- Job: fixed foot of a six-axis robot arm, carrying its turning column. Datum: floor (z = 0) and column axis; +x is the rear.
- Floor: four M16 anchors on a 350 mm square.
- Column reducer: output face at z 146, 140 mm spigot, nine M12 threads and a 10 mm dowel hole on a 100 mm circle, open downward. Its used grease comes out through the middle of that face and must leave by an M8 tube through the drum.
- Column disc: underside at z 271. Its 36 mm wide dog, at radius 196–212 and down to z 249, points forward at zero and must be stopped at ±163° through 20 mm high buffers.
- Runaway blow: 45 kN at radius 205, z 258. Hard braking: 2.7 kN m of tilt.
- A 32 mm cable hose rolls round the axis on radius 150, between z 16 and 258. Two M5 screws at radius 118, z 27, clamp its lower end to the foot. Its upper run lies on a shelf, underside at z 221, held by three M5 screws at radius 156.
- Connector box at the rear: 216 mm wide inside, sealing at x 190 from z 24 to 236; cables pass through there.
- Coolant mist. 600 a year.

The reducer needs a stiff post in the middle, and the hose needs a clear ring round it. That gives a pedestal inside a drum, on a 410 mm square plate with four machined feet. I cast all of it in one piece, with the stop lug on the back of the drum.

The lug settles the material. The blow bends its root with 45 kN × 16 mm over 29 × 38²/6 mm³, about 103 MPa before the notch. Ductile iron takes such a shock; grey iron could crack. The root has R8, and a web and an inner rib back it up.

The drum wall is 8 to 10 mm thick and the pedestal wall about 13.5 mm. The pedestal is open below, so the nine M12 screws go up through its 22 mm top. A 150 mm wide window behind the connector box passes the cables and a fitter's hand. The rim, pedestal top, feet and box pad are milled; most other faces stay as cast, with draft.

CAD program (build123d, mm):

```python
"""Base."""

import math
from collections import namedtuple
from dataclasses import dataclass
from functools import cache
from build123d import *

J1_RANGE = (-160, 160)
OVERRUN = 3
J1_MOTOR_Z = 248
DRAFT = 1.1
SLOPE = math.tan(math.radians(DRAFT))
STOCK = 3                               # on faces that are machined
LEAD_IN = 0.5
TIGHT = 0.02                            # a seat under its bearing or dowel; a dowel slips in a hole that much over
PLATE, PLATE_T, PLATE_R = 410, 20, 20
RELIEF_W, RELIEF_H = 90, 5              # between the four feet
ANCHOR, ANCHOR_D = 175, 18              # for M16 anchors
JACK_X, PIN_Y = 150, 142                # jacking holes and floor dowels beside the anchors
DRUM_R, DRUM_H, DRUM_WALL, MOUTH_R = 186, 268, 10, 173
RIB_W, RIB_X = 70, 189                  # down the front of the drum
PAD_X, PAD_W, PAD_H = 190, 216, 238     # carries the connector box
PAD_PLAY, PAD_SIDE = 0.3, (154, 28)     # its face and sides are machined, the sides that far inside the box and from this x and z on
EARTH_PAD, EARTH_R, EARTH_ANGLES = (26, 28, 3), 199, (135, 225)     # width, height up the drum, height of the seat
PEDESTAL_R, PEDESTAL_WALL, PEDESTAL_T = 78, 13, 22
BASE_FLOOR, DRAIN_PCD = 16, 256
WINDOW_W, WINDOW_Z = 150, (36, 175)                     # service window behind the box
EARTH_AT = (170, -86)                                   # z, y of the earth screw behind the box
STOP_X, STOP_Z, STOP_ROOT = 224, 239, 8                 # the J1 stop is cast on: its tip, its underside and the radius at its root
STOP_WEB = (246, 30, 90)                                # braces it under the buffers: top, half widths at the tip and on the pad
STOP_BOSS, STOP_RIB = (192, 34), (140, 195, 38)         # round it: radius and half angle; inside: radius, underside and half angle
MARK_RIB = (30, 189)
J1_MARK_Z = (262, 276.5)
SUMP = (50, 14)
OUTLET_ANGLE = 40
OUTLET_Z = 137
LOOP_ENDS, LOOP_BOSS = (20, 30), (22, 30, 27)           # angles of the clamps on base and hub; the boss on the floor
LOOP_SCREWS = (118, 14)
SHELF_R = (128, 170)
SHELF_Z = 221
SHELF_SCREW_R, SHELF_ANGLES, SHELF_BOSS = 156, (-90, -30, 30), (24, 16)
BOX_SCREW_X, BOX_SCREW_Z = 168, (52, 137, 222)
DOG_X = 196
DOG_W = 36
Reducer = namedtuple("Reducer", "d pilot seat back flange front face out_d case_pcd case_screw case_count out_pcd out_screw out_count dowel")
RV80 = Reducer(189, 160, 58, 30, 20, 38, 102, 140, 175, 8, 16, 100, 12, 9, (10, 50))        # from the motor's face
MARK_PITCH = 12
STOP_BUFFER = (20, 20, 6)


def polar(radius, angle):
    return radius * math.cos(math.radians(angle)), radius * math.sin(math.radians(angle))


def ring(pcd, count, first=0):
    return [polar(pcd / 2, first + 360 * k / count) for k in range(count)]


def grid(w, h, x=0, y=0):
    return [(x + i * w / 2, y + j * h / 2) for i, j in ((1, 1), (-1, 1), (-1, -1), (1, -1))]


def oblong(w, h, r, x=0, y=0):
    return [(*corner, r) for corner in grid(w, h, x, y)]


def facing(way, origin=(0, 0, 0)):
    """A plane that looks along an axis. Its x is X, or Z on a plane that looks along X."""
    normal = Vector(*[(way[1] == axis) * (1 if way[0] == "+" else -1) for axis in "XYZ"])
    return Plane(origin, (0, 0, 1) if way[1] == "X" else (1, 0, 0), normal)


def back(plane, offset=0):
    """The plane, moved along its normal and looking the other way."""
    return Plane(plane.offset(offset).origin, plane.x_dir, -plane.z_dir)


def shifted(plane, x, y=0):
    return Plane(plane.from_local_coords((x, y, 0)), plane.x_dir, plane.z_dir)


def corners(points):
    """For each corner (x, y, size): where it begins, its middle if it is round, and where it ends.
    A positive size is a radius, a negative one a chamfer."""
    for before, (x, y, *size), after in zip(points[-1:] + points[:-1], points, points[1:] + points[:1]):
        at, size = Vector(x, y), size[0] if size else 0
        a, b = (Vector(*before[:2]) - at).normalized(), (Vector(*after[:2]) - at).normalized()
        half = math.radians(a.get_angle(b)) / 2
        leg = size / math.tan(half) if size > 0 else -size
        middle = at + (a + b).normalized() * (size / math.sin(half) - size) if size > 0 else None
        yield at + a * leg, middle, at + b * leg


def outline(points, plane=Plane.XY):
    """A face through the points, with their corners rounded or chamfered."""
    if sum(p[0] * q[1] - q[0] * p[1] for p, q in zip(points, points[1:] + points[:1])) < 0:
        points = points[::-1]
    turns, edges = list(corners(points)), []
    for (start, middle, end), (following, _, _) in zip(turns, turns[1:] + turns[:1]):
        if middle is not None:
            edges.append(Edge.make_three_point_arc(start, middle, end))
        elif (end - start).length > 1e-6:
            edges.append(Edge.make_line(start, end))
        if (following - end).length > 1e-6:
            edges.append(Edge.make_line(end, following))
    return plane * Face(Wire(edges))


def prism(points, plane, height, draft=0, mode=Mode.ADD):
    """Extrudes an outline from the plane, either way; draft narrows it as it goes."""
    if height < 0:
        points, plane = [(x, -y, *size) for x, y, *size in points], back(plane)
    return extrude(outline(points, plane), abs(height), plane.z_dir, taper=draft, mode=mode)


def drafted(points, parting, above, below, draft=DRAFT, mode=Mode.ADD):
    """An outline that is drawn both ways from the parting."""
    halves = [prism(points, parting, height, draft, Mode.PRIVATE) for height in (above, -below)]
    return add(halves[0] + halves[1], mode=mode)


def turned(profile, plane=Plane.XY, mode=Mode.ADD):
    """Revolves (radius, height) points about the plane's normal."""
    section = outline(profile, Plane(plane.origin, plane.x_dir, -plane.y_dir))
    return revolve(section, Axis(plane.origin, plane.z_dir), mode=mode)


def rod(d, start, end, plane=Plane.XY, draft=0, edge=0, mode=Mode.ADD):
    """A round body from start to end along the plane's normal; edge rounds its end."""
    tip = d / 2 - abs(end - start) * math.tan(math.radians(draft))
    return turned([(0, start), (d / 2, start), (tip, end, edge), (0, end)], plane, mode)


def radial(plane, radius, angle, height=0):
    """A plane on a cylinder about the plane's normal; it looks outward and its x runs along the axis."""
    out = plane.from_local_coords((*polar(1, angle), 0)) - plane.origin
    return Plane(plane.offset(height).origin + out * radius, plane.z_dir, out)


def edges_where(part, test):
    """The edges that pass the test at both ends and in the middle."""
    return [e for e in part.edges() if all(test(e @ t) for t in (0, 0.5, 1))]


PITCH = {3: 0.5, 4: 0.7, 5: 0.8, 6: 1, 8: 1.25, 10: 1.5, 12: 1.75}
TAP_DRILL = {3: 2.5, 4: 3.3, 5: 4.2, 6: 5, 8: 6.8, 10: 8.5, 12: 10.2}
CLEAR = {3: 3.4, 4: 4.5, 5: 5.5, 6: 6.6, 8: 9, 10: 11, 12: 13.5}
POINT = 0.3     # height of a drill's point, in diameters


@dataclass
class Holes:
    """Holes into a face. kind: drill, tap, ream or sink (flat-bottomed); over: metal above the face; cone: a countersink's diameter."""
    name: str
    face: Plane
    spots: list
    kind: str
    d: float
    depth: float
    through: bool = False
    over: float = 0
    cone: float = 0

    @property
    def drill(self):
        return {"tap": TAP_DRILL.get(self.d), "ream": round(self.d) - 0.2}.get(self.kind, self.d)

    @property
    def drilled(self):
        """How deep the drill's full diameter goes."""
        beyond = {"tap": 2 * PITCH.get(self.d, 0), "ream": 1}.get(self.kind, 0)
        return self.depth + (0 if self.through else beyond)

    def shapes(self):
        r, core = self.d / 2, self.drill / 2
        mouth = [(self.cone / 2, 0), (r, r - self.cone / 2)] if self.cone else [(r, self.over)]
        profile = [(0, self.over), *mouth, (r, -self.depth)]
        if self.drilled > self.depth:
            profile += [(r, -self.drilled) if self.kind == "ream" else (core, -self.depth), (core, -self.drilled)]
        point = 0 if self.through or self.kind == "sink" else POINT * self.drill
        hole = turned(profile + [(0, -self.drilled - point)], mode=Mode.PRIVATE)
        return [hole.moved(place) for place in self.places()]

    def places(self, lift=0):
        return [shifted(self.face, *spot).offset(lift).location for spot in self.spots]


@dataclass
class Bore:
    """A round seat or face. core: the diameter that is already open; lead: the chamfer at its mouth;
    island: the diameter that is left standing in its middle; root: the radius in the corners of its floor."""
    name: str
    face: Plane
    d: float
    depth: float
    core: float = 0
    over: float = 0
    lead: float = 0
    island: float = 0
    root: float = 0

    def shapes(self):
        r, inner = self.d / 2, self.island / 2
        mouth = [(inner, 0), (r + self.lead, 0), (r, -self.lead)] if self.lead else [(inner, self.over), (r, self.over)]
        return [turned(mouth + [(r, -self.depth, self.root), (inner, -self.depth, self.root)], self.face, Mode.PRIVATE)]


@dataclass
class Pocket:
    """An oblong cut with corners r. With r = 0 it runs out on all sides: a plain facing cut. lead: the chamfer at its mouth."""
    name: str
    face: Plane
    w: float
    h: float
    r: float = 0
    depth: float = 0
    over: float = 0
    lead: float = 0

    def shapes(self):
        shapes = [prism(oblong(self.w, self.h, self.r), self.face.offset(-self.depth), self.depth + self.over, mode=Mode.PRIVATE)]
        if self.lead:
            mouth = oblong(self.w + 2 * self.lead, self.h + 2 * self.lead, self.r + self.lead)
            shapes.append(prism(mouth, self.face, -2 * self.lead, 45, Mode.PRIVATE))
        return shapes


def machine(cuts):
    add([shape for cut in cuts for shape in cut.shapes()], mode=Mode.SUBTRACT)


def tapped(name, face, spots, m, depth, through=False, over=0):
    return Holes(name, face, spots, "tap", m, depth, through, over)


def clearance(name, face, spots, m, depth):
    return Holes(name, face, spots, "drill", CLEAR[m], depth, True)


def seat(name, face, d, depth, core=0):
    return Bore(name, face, d, depth, core, lead=LEAD_IN)


def round_end(x, y, radius, start, end):
    """Corner points that lead an outline along a circle, from one angle to another."""
    count = math.ceil(abs(end - start) / 90)
    step = (end - start) / count
    reach = radius / math.cos(math.radians(step / 2))
    return [(x + u, y + v, radius) for u, v in (polar(reach, start + step * (k + 0.5)) for k in range(count))]


def sector(radii, span, corner=0):
    """A part of a ring; corner rounds its two outer corners."""
    (inner, outer), (start, end) = radii, span
    lap = 1.2 * corner / outer
    first, last = ((*polar(outer / math.cos(lap), angle), corner) for angle in span)
    return [polar(inner, start), first, *round_end(0, 0, outer, start + math.degrees(lap), end - math.degrees(lap)), last, polar(inner, end),
            *round_end(0, 0, inner, end, start)]


J1_MOUNT = facing("-Z", (0, 0, J1_MOTOR_Z))                                  # the face of the column's motor, from which the reducer is measured


def out_spots(unit):
    return ring(unit.out_pcd, unit.out_count, 180 / unit.out_count)


def dowel_spot(unit):
    return [(unit.dowel[1], 0)]


def short_of(radius, angle, gap):
    """The point that lies a gap before a radial face, square to it."""
    return Vector(radius, -gap).rotate(Axis.Z, angle).to_tuple()[:2]


def buffer_seats(radius, angle, gap, height):
    """The two ends of a stop block. Each is parallel to the radial face that meets it, at plus or minus the angle."""
    (x, y), (u, v) = short_of(radius, angle, gap), polar(1, angle + 90)
    return [Plane((x, hand * y, height), (0, 0, 1), (u, hand * v, 0)) for hand in (1, -1)]


def buffer_holes(faces, size):
    return [tapped("buffer", face, [(0, 0)], size[2], size[2] + 1) for face in faces]


def drawn(plane, run, toward):
    """The plane of a drafted face, a run from where the draft begins."""
    return Plane(plane.origin + toward * run - plane.z_dir * run * SLOPE, plane.x_dir, plane.z_dir + toward * SLOPE)


def earth_hole(face, through=False):
    return tapped("earth screw", face, [(0, 0)], 5, 12 if through else 11, through)


def dowel_hole(face, unit):
    return Holes("dowel", face, dowel_spot(unit), "ream", unit.dowel[0] - TIGHT, unit.dowel[0] + 0.5)


def mark_holes(face, depth=5.5):
    return tapped("zero plate", face, [(-MARK_PITCH / 2, 0), (MARK_PITCH / 2, 0)], 3, depth)


def loop_holes(face, angle, depth, through=False):
    return tapped("loop clamp", face, [short_of(LOOP_SCREWS[0], angle, hand * LOOP_SCREWS[1] / 2) for hand in (1, -1)], 5, depth, through)


PEDESTAL = back(J1_MOUNT, RV80.face)
PEDESTAL_Z = J1_MOTOR_Z - RV80.face
REAR = facing("+X", (PAD_X, 0, 0))      # x is up, y is -Y
BASE_MARK = drawn(facing("+Y", (0, MARK_RIB[1], PLATE_T - 1)), J1_MARK_Z[0] - PLATE_T + 1, Vector(0, 0, 1))
SHELF_SPOTS = [polar(SHELF_SCREW_R, angle) for angle in SHELF_ANGLES]
PAD_HALF = PAD_W / 2 - PAD_PLAY
STOP_ANGLE, STOP_GAP = 180 - J1_RANGE[1] - OVERRUN, DOG_W / 2 + STOP_BUFFER[1]
STOP_BUFFERS = buffer_holes(buffer_seats(DOG_X + 9, STOP_ANGLE, STOP_GAP, DRUM_H - STOP_BUFFER[0] / 2), STOP_BUFFER)


def j1_stop_outline():
    """A lug between the two buffers, on a boss that runs out into the drum."""
    (radius, span), rise = STOP_BOSS, math.tan(math.radians(STOP_ANGLE))
    x, y = short_of(radius - 3, STOP_ANGLE, STOP_GAP)
    half = [(STOP_X, y + (STOP_X - x) * rise, 1), (x, y, STOP_ROOT), (*polar(radius + 1, span / 2), 100), polar(MOUTH_R + 4, span)]
    return half + [(x, -y, *r) for x, y, *r in half[::-1]]


@cache
def base_casting():
    top, floor = DRUM_H + STOCK, Plane.XY.offset(PLATE_T - 1)
    width, height, rise = EARTH_PAD
    with BuildPart() as base:
        rod(2 * DRUM_R, PLATE_T - 1, top, draft=DRAFT)
        drafted(oblong(PLATE, PLATE, PLATE_R), Plane.XY.offset(RELIEF_H), PLATE_T - RELIEF_H, RELIEF_H + STOCK, 1.5)
        fillet(edges_where(base, lambda p: abs(p.Z - PLATE_T) < 0.01 and max(abs(p.X), abs(p.Y)) > PLATE / 2 - 8), 2)
        fillet(edges_where(base, lambda p: abs(p.Z - PLATE_T) < 0.01 and math.hypot(p.X, p.Y) < RIB_X + 2), 4)
        prism([(-RIB_X + 24, 5 - RIB_W), (-RIB_X + 24, RIB_W - 5), (-RIB_X, RIB_W / 4, 20), (-RIB_X, -RIB_W / 4, 20)],
              floor, top - PLATE_T + 1, DRAFT)
        for half, start in ((PAD_HALF - STOCK / 2, PLATE_T - 1), (PAD_HALF + STOCK, PAD_SIDE[1])):
            prism(oblong(PAD_X / 3, 2 * half, 3, PAD_X * 5 / 6 + STOCK), Plane.XY.offset(start), PAD_H - start)
        prism(j1_stop_outline(), Plane.XY.offset(PAD_H), top - PAD_H)
        web = [(STOP_X, STOP_WEB[1], 10), (DRUM_R, STOP_WEB[2], 10), (PAD_SIDE[0], STOP_WEB[2])]
        prism(web + [(x, -y, *r) for x, y, *r in web[::-1]], Plane.XY.offset(PAD_H), STOP_WEB[0] - PAD_H)
        prism(oblong(60, PAD_W, 0, PAD_X + 30), Plane.XY.offset(PAD_H), STOP_Z - PAD_H, mode=Mode.SUBTRACT)
        prism(oblong(MARK_RIB[0] + 10, 20, 2, 0, MARK_RIB[1] - 10), floor, top - PLATE_T + 1, DRAFT)
        for angle in EARTH_ANGLES:
            pad = Plane(floor.origin, (*polar(1, angle), 0), (0, 0, 1))
            prism(oblong(12, width, 2, DRUM_R - 2), pad, height + 1, 2)
            prism(oblong(36, width - 4, 9, EARTH_R - 7), pad, rise + 1, 5)
        for w, h in ((RELIEF_W, PLATE + 20), (PLATE + 20, RELIEF_W)):
            prism(oblong(w + 6, h, 0), Plane.XY.offset(-STOCK - 1), RELIEF_H + STOCK + 1, 25, Mode.SUBTRACT)
    return base.part


@cache
def base_room():
    """The ring in which the harness loops, and its window to the connector box."""
    top, wall, crown = DRUM_H + 2 * STOCK, DRUM_R - DRUM_WALL, PEDESTAL_Z + 5 + STOCK
    with BuildPart() as room:
        turned([(PEDESTAL_R + 3, BASE_FLOOR, 10), (wall, BASE_FLOOR, 10), (MOUTH_R, top), (0, top), (0, crown), (PEDESTAL_R, crown)])
        prism(oblong(WINDOW_Z[1] - WINDOW_Z[0], WINDOW_W, 12, sum(WINDOW_Z) / 2), REAR.offset(6), -50)
        # the boss of the hose's clamp; the rib behind the J1 stop and one boss, which carry the shelf
        clamp, ledge = (Plane((0, 0, z), (*polar(1, angle), 0), (0, 0, 1)) for z, angle in ((LOOP_BOSS[2], LOOP_ENDS[0]), (SHELF_Z + STOCK, SHELF_ANGLES[0])))
        prism(oblong(*LOOP_BOSS[:2], 5, LOOP_SCREWS[0]), clamp, BASE_FLOOR - LOOP_BOSS[2], mode=Mode.SUBTRACT)
        prism(oblong(50, SHELF_BOSS[0], 8, STOP_RIB[0] + 25), ledge, -SHELF_BOSS[1] - STOCK, mode=Mode.SUBTRACT)
        prism(sector((STOP_RIB[0], DRUM_R), (-STOP_RIB[2], STOP_RIB[2])), Plane.XY.offset(STOP_RIB[1]), SHELF_Z + STOCK - STOP_RIB[1], mode=Mode.SUBTRACT)
    return room.part


@cache
def pedestal_room():
    with BuildPart() as room:
        rod(2 * (PEDESTAL_R + 3 - PEDESTAL_WALL), -2 * STOCK, PEDESTAL_Z - PEDESTAL_T - 2, draft=1.3, edge=3)
    return room.part


UNDERSIDE = facing("-Z")
BASE_DRAINS = Holes("drains", Plane.XY.offset(BASE_FLOOR), ring(DRAIN_PCD, 4), "drill", 9, BASE_FLOOR - RELIEF_H, True)
CARRIER_SEATS = Holes("carrier screw seats", back(PEDESTAL, -PEDESTAL_T), out_spots(RV80), "sink", 20, 0, over=STOCK)
FEET = [Pocket("foot", facing("-Z", (0, hand * (PLATE + RELIEF_W) / 4, 0)), PLATE, (PLATE - RELIEF_W) / 2 + 10, over=STOCK + 1) for hand in (1, -1)]
BASE_BELOW = [
    *FEET, CARRIER_SEATS,
    Holes("anchors", UNDERSIDE, grid(2 * ANCHOR, 2 * ANCHOR), "drill", ANCHOR_D, PLATE_T, True),
    tapped("jacking holes", UNDERSIDE, grid(2 * JACK_X, 2 * ANCHOR), 10, PLATE_T, True),
    Holes("floor dowels", UNDERSIDE, [(-ANCHOR, -PIN_Y), (ANCHOR, PIN_Y)], "ream", 12, PLATE_T, True)]
BASE_ABOVE = [
    Bore("rim", Plane.XY.offset(DRUM_H), 2 * PAD_X + 14, 0, 2 * (DRUM_R - DRUM_WALL) - 14, STOCK + 1),
    Pocket("top of the stop", facing("+Z", (STOP_X - 13, 0, DRUM_H)), 42, 2 * STOP_GAP, 10, over=STOCK + 1),
    Bore("pedestal", PEDESTAL.offset(5), 2 * PEDESTAL_R + 6, 0, over=STOCK + 1),
    seat("carrier pilot", PEDESTAL.offset(5), RV80.out_d, 5),
    Bore("grease sump", PEDESTAL, *SUMP),
    Bore("seat of the shelf", Plane.XY.offset(SHELF_Z), 2 * SHELF_R[1] + 3, 0, 2 * STOP_RIB[0] - 6, STOCK + 1),
    clearance("carrier screws", PEDESTAL, out_spots(RV80), RV80.out_screw, PEDESTAL_T),
    dowel_hole(PEDESTAL, RV80)]
PAD_SPAN = (PLATE_T + 1, PAD_H + 0.5)
BASE_REAR = [Pocket("face of the pad", shifted(REAR, sum(PAD_SPAN) / 2), PAD_SPAN[1] - PAD_SPAN[0], PAD_W + 24, 7, over=STOCK + 1),
             *(Pocket("side of the pad", shifted(REAR, (PAD_SPAN[0] + PAD_H + 8) / 2, hand * (PAD_HALF + 7.5)), PAD_H + 8 - PAD_SPAN[0], 15, 7, PAD_X - PAD_SIDE[0])
               for hand in (1, -1))]
BOX_SCREWS = [tapped("box screws", facing(way, (BOX_SCREW_X, hand * PAD_HALF, 0)), [(0, -hand * z) for z in BOX_SCREW_Z], 5, 10)
              for way, hand in (("-Y", -1), ("+Y", 1))]
EARTH_BOLTS = tapped("earth bolts", Plane.XY.offset(PLATE_T + EARTH_PAD[2]), [polar(EARTH_R, a) for a in EARTH_ANGLES], 8, 14)
BASE_CLAMP_HOLES = loop_holes(Plane.XY.offset(LOOP_BOSS[2]), LOOP_ENDS[0], 11)
EARTH_SCREW = earth_hole(shifted(REAR, EARTH_AT[0], -EARTH_AT[1]))
SHELF_HOLES = tapped("shelf", Plane.XY.offset(SHELF_Z), SHELF_SPOTS, 5, 9)
OUTLET = radial(Plane.XY, PEDESTAL_R + 1, OUTLET_ANGLE, OUTLET_Z)
OUTLET_HOLES = [Holes("way for the grease tube", OUTLET.offset(DRUM_R - PEDESTAL_R - 1), [(0, 0)], "drill", 8.5, DRUM_WALL + 4, True),
                Holes("grease way", OUTLET, [(0, 0)], "drill", TAP_DRILL[8], PEDESTAL_R + 3 - SUMP[0] / 2, True),
                tapped("grease tube", OUTLET, [(0, 0)], 8, 12)]
BASE_JIG = [*BOX_SCREWS, EARTH_BOLTS, EARTH_SCREW, *STOP_BUFFERS, BASE_CLAMP_HOLES, SHELF_HOLES, *OUTLET_HOLES, mark_holes(BASE_MARK)]

with BuildPart() as base:
    add(base_casting())
    add([base_room(), pedestal_room()], mode=Mode.SUBTRACT)
    machine([BASE_DRAINS, *BASE_BELOW, *BASE_ABOVE, *BASE_REAR, *BASE_JIG])

result = base.part
```
